Half of the sixteen levelling feet under our cleaning machine need something to screw into. That makes eight pieces a machine and 160 a year.

Each foot has a vertical M16 stud. Six stand under the middle of frame tubes that are 50 wide with a 5 mm wall, which has a 20 mm hole for the stud. The other two stand under posts, whose lower ends are open: 50 square, 3 mm wall, outer corners rounded to 4.5. All this tube is 304.

The undersides of tubes and posts are 120 mm above the floor. Your underside should be level with the skin's lower edge, at 105. The stud's tip may rise 25 into the tube.

The machine may weigh 4,000 kg. On an uneven floor, assume that only four feet carry it, 9.8 kN each. The floor is that of a clean room and gets mopped.

A tube wall of 5 mm would give an M16 stud only two and a half turns, and an open post gives none. So a small plate is welded under each place and carries the thread.

It is 50 x 50 x 15, laser-cut from 304, tapped M16 through the middle, and polished with the frame after welding. The thickness fills the step from 120 down to 105 and gives seven and a half turns. With half the thread's length counted as metal, 9,800 / (π x 14 x 15 x 0.5) = 30 N/mm² in shear, which is low for 304.

The outline follows the tubes' width, so nothing sticks out beside them. Its corners have the posts' radius of 4.5. Under a post, the plate therefore continues the tube's shape and also closes its open end, apart from the thread that the stud fills.

CAD program (CadQuery, mm):

```python
"""Foot plate. Its underside, 105 above the floor, is z = 0 here."""

import cadquery as cq

SKIRT_Z = 105
BASE_Z = 120
POST = 50
FOOT_THREAD = 16

result = (
    cq.Workplane("XY")
    .rect(POST, POST)
    .extrude(BASE_Z - SKIRT_Z)
    .edges("|Z")
    .fillet(4.5)
    .faces("<Z")
    .workplane(origin=(0, 0, 0))
    .hole(FOOT_THREAD)
)
```
